Design the arm that carries one rotor of a folding quadcopter and swings 110° by hand about a fixed 4 mm post (the datum, with the arm's underside at z = 0 and the rotor along +x), between a thrust face at z = 0 and a shell face at z = 3.9 mm; the shell's stops meet its flanks 3.2 mm from the centreline. At x = 22 it holds a 7 x 16 mm motor, top at z = 7.9, whose two 0.75 mm leads run back and rise beside the post on the −y side, while a cap 8.7 mm across closes the motor from below with side loops whose bars start at z = 5.75. Thrust is 0.18 N, yet a knock of about 0.6 N should fold the open arm, held by a fixed cam wall of 4.6 mm radius and 2.6 mm height behind the post, which falls back 0.6 mm just past the open stop, 211° round from the arm, and 0.3 mm at the folded one; 200,000 are needed yearly.

Thrust bends the root with only 0.18 × 22 = 4 mN m, so crashes and the detent set the design. PA6 is tough and springy, and a straight-pull injection mould forms everything.

The beam is a channel open below, 6.4 mm wide, 3.7 to 3.2 mm deep, with 1.2 mm walls. Two cross ribs with 0.6 mm slits pinch the leads, and a notch beside the eye lets them out upward.

The eye is 4.2 mm in bore and 3.8 mm high, for 0.1 mm of end play. Behind it a curved finger, 0.9 mm thick and about 5.6 mm long, carries a tooth that rides the cam. Crossing the crest strains it by 1.5 × 0.9 × 0.5 / 5.6² = 2.2%. The finger drops to 2.6 mm high, so the leads pass over it.

The motor pushes up against the pod's roof. Six crush ribs, 0.2 mm tight over the top 4 mm, grip it without a precise bore. A barb on each side of the pod catches the cap's loops.

The model, in CadQuery:

```python
"""Rear left arm."""

import math
import cadquery as cq

DRAFT = 0.75
SEAM_Z = 16
ARM_L, ARM_W, ARM_H = 22, 6.4, 3.7
ARM_WALL, BEAM_WALL = 0.8, 1.2  # the open channel is twisted by a knock on the hub
ARM_Z = SEAM_Z - 0.2 - ARM_H
EYE_H = SEAM_Z - 0.1 - ARM_Z  # 0.1 of end play
PAD_L, PAD_W, RIDGE_W, RIDGE_H, CHEEK_H = 11, 3.9, 1.5, 3.2, 1.7
EYE_D = 4.2
ROOT_R = 4.5
EYE_R = EYE_D / 2 + ARM_WALL
FINGER_X, FINGER_T, FINGER_H = -2.75, 0.9, 2.6  # the detent spring is the root's rim behind this x
BUMP_AT, BUMP_R, DETENT_LIFT = 211, 0.25, 0.6  # its tooth, in degrees from the arm; the eye's play takes 0.1 of the lift
CAM_R = ROOT_R + 0.1
LEAD_D = 0.75  # AWG 26 in thin FEP
LEAD_SLIT, WIRE_GRIPS, EXIT = LEAD_D - 0.15, (7, 10.2), (5.2, 0.45)  # slits that pinch a pair on edge, their x, and the corner of the way out
CAN_D = 7
CAN_L = 16
MOTOR_Z = 4
POD_D, POD_TOP_D, POD_STEP, POD_NOTCH = 8.7, 7.6, 0.35, (0.7, 0.8)
CRUSH, CRUSH_L = 0.2, 4  # by how much the pod's ribs are tight on the can, and their length; damp and heat take 0.08 of it
CATCH_Z = 5.6
CATCH_W = 1.4


def polar(r, angle):
    return r * math.cos(math.radians(angle)), r * math.sin(math.radians(angle))


def sector(r0, r1, a0, a1, origin=(0, 0, 0)):
    middle = (a0 + a1) / 2
    return (
        cq.Workplane("XY", origin=origin)
        .moveTo(*polar(r0, a0))
        .lineTo(*polar(r1, a0))
        .threePointArc(polar(r1, middle), polar(r1, a1))
        .lineTo(*polar(r0, a1))
        .threePointArc(polar(r0, middle), polar(r0, a0))
        .close()
    )


def rib(at, z0, z1, size, radius=0.0, draft=DRAFT):
    """A rib or pocket of that size at z0, which narrows toward z1."""
    profile = cq.Sketch().rect(*size)
    if radius:
        profile = profile.vertices().fillet(radius)
    plane = cq.Plane(origin=(*at, z0), xDir=(1, 0, 0), normal=(0, 0, z1 - z0))
    return cq.Workplane(plane).placeSketch(profile).extrude(abs(z1 - z0), taper=draft)


def lead_slit(x, depth):
    """Across the leads, with its mouth at the bottom: a lead-in, then a slit that pinches them."""
    half = [(LEAD_SLIT / 2 + 0.35, 0), (LEAD_SLIT / 2, 0.4), (LEAD_SLIT / 2, depth)]
    return (
        cq.Workplane("YZ", origin=(x, 0, 0))
        .polyline(half + [(-y, z) for y, z in half[::-1]])
        .close()
        .extrude(ARM_WALL, both=True)
    )


def beam_section(x, top_w, top_h, wall=0.0):
    """The arm across its length: upright cheeks, bevels and a flat top."""
    low = -1 if wall else 0
    half = [(ARM_W / 2 - wall, low), (ARM_W / 2 - wall - 0.05, CHEEK_H - 0.45 * wall), (top_w / 2 - 0.45 * wall, top_h - wall)]
    points = half + [(-y, z) for y, z in half[::-1]]
    return cq.Wire.makePolygon([cq.Vector(x, y, z) for y, z in points], close=True)


def beam(wall=0.0):
    """A raised pad at the root, then a narrow ridge to the pod."""
    rows = [(0, PAD_W, ARM_H), (PAD_L - wall / 2, PAD_W, ARM_H), (PAD_L + 0.8 - wall / 2, RIDGE_W, RIDGE_H), (ARM_L, RIDGE_W, RIDGE_H)]
    return cq.Workplane(obj=cq.Solid.makeLoft([beam_section(*row, wall) for row in rows], True))


def lead_exit():
    """The notch beside the eye through which the leads rise from the channel. It is open above and below, so they are laid in with their plug on."""
    return rib((EXIT[0] - 3.5, EXIT[1] - 2.5), ARM_H, 0, (7, 5), 0.6, draft=0.6)


def turned(x, points):
    """A profile revolved about the vertical axis at that x."""
    return cq.Workplane("XZ", origin=(x, 0, 0)).polyline(points).close().revolve(360, (0, 0, 0), (0, 1, 0))


roof, r = MOTOR_Z + CAN_L - ARM_Z, POD_D / 2  # height of the roof's underside above the arm's
shoulder = roof + ARM_WALL - 0.1

# the channel, less a solid side beside the notch and two slit cross ribs that pinch the leads
channel = beam(BEAM_WALL).cut(
    rib((WIRE_GRIPS[0] / 2 - 0.5, EXIT[1] + 1.9), ARM_H, -1, (WIRE_GRIPS[0] + 1, 4), draft=0.6)
)
for x in WIRE_GRIPS:
    grip = cq.Workplane("XY", origin=(x, 0, 0)).box(ARM_WALL, ARM_W, ARM_H, centered=(True, True, False))
    channel = channel.cut(grip.cut(lead_slit(x, ARM_H)))

link = (
    beam()
    .union(sector(EYE_R - 0.3, ROOT_R, 0, 150).extrude(ARM_H, taper=0.6))
    .cut(channel)
    .cut(sector(EYE_R - 0.4, ROOT_R - ARM_WALL, 40, 118).extrude(ARM_H - ARM_WALL))
    .cut(lead_exit())
    .union(cq.Workplane("XY").circle(EYE_R + 0.025).extrude(EYE_H, taper=0.6))
)

# room for the finger, behind a slightly sloped face
edge = FINGER_X + 0.02
link = link.cut(
    cq.Workplane("XZ")
    .polyline([(edge - 0.01, -1), (edge + 0.05, 5), (-6, 5), (-6, -1)])
    .close()
    .extrude(6, both=True)
)

# detent finger: it drops toward its tip, under the leads
tip = CAM_R + DETENT_LIFT - BUMP_R
tooth = (
    cq.Workplane("XY")
    .moveTo(tip, BUMP_R)
    .lineTo(ROOT_R - 0.3, 0.6)
    .lineTo(ROOT_R - 0.3, -0.45)
    .lineTo(tip, -BUMP_R)
    .threePointArc((tip + BUMP_R, 0), (tip, BUMP_R))
    .close()
    .extrude(ARM_H)
    .rotate((0, 0, 0), (0, 0, 1), BUMP_AT)
)
drop = (
    cq.Workplane("YZ")
    .polyline([(-6, FINGER_H), (0.4, FINGER_H), (2.6, ARM_H), (-6, ARM_H)])
    .close()
    .extrude(-6)
)
finger = sector(ROOT_R - FINGER_T, ROOT_R, 122, BUMP_AT + 9).extrude(ARM_H, taper=0.6).union(tooth).cut(drop)
link = link.union(finger)

# pod, with a stepped top that is notched over each clip
link = link.union(
    turned(ARM_L, [
        (0, 0), (r + 0.05, 0), (r - 0.07, shoulder - 0.15), (r - 0.22, shoulder), (POD_TOP_D / 2, shoulder),
        (POD_TOP_D / 2 - 0.05, shoulder + POD_STEP), (0, shoulder + POD_STEP),
    ])
)
for side in (1, -1):
    link = link.cut(rib((ARM_L, side * POD_TOP_D / 2), shoulder + POD_STEP, shoulder, (POD_NOTCH[0], 2 * POD_NOTCH[1])))

# barbs for the cap's stirrups
for side in (1, -1):
    barb = [(r - 0.3, CATCH_Z - 2), (r + 0.45, CATCH_Z - 0.4), (r + 0.45, CATCH_Z), (r - 0.3, CATCH_Z)]
    link = link.union(
        cq.Workplane("YZ", origin=(ARM_L, 0, 0))
        .polyline([(side * y, z) for y, z in barb])
        .close()
        .extrude(CATCH_W / 2, both=True)
    )

# lead-in, drafted bore, the seat for the can, hole for the bearing boss
link = link.cut(
    turned(ARM_L, [
        (0, 0), (CAN_D / 2 + 0.3, 0), (CAN_D / 2 + 0.15, 0.3), (CAN_D / 2 + 0.07, roof - CRUSH_L),
        ((CAN_D - CRUSH) / 2, roof - CRUSH_L + 0.5), ((CAN_D - CRUSH) / 2, roof), (1.2, roof), (1.2, roof + 1.5), (0, roof + 1.5),
    ])
)

# flutes leave six crush ribs of the seat
for a in range(0, 360, 60):
    link = link.cut(
        sector(CAN_D / 2 - 0.2, CAN_D / 2 + 0.06, a + 7, a + 53, origin=(ARM_L, 0, roof - CRUSH_L)).extrude(CRUSH_L)
    )

# eye
link = link.cut(
    turned(0, [(0, 0), (EYE_D / 2 + 0.25, 0), (EYE_D / 2 + 0.04, 0.3), (EYE_D / 2, EYE_H), (0, EYE_H)])
)

result = link
```
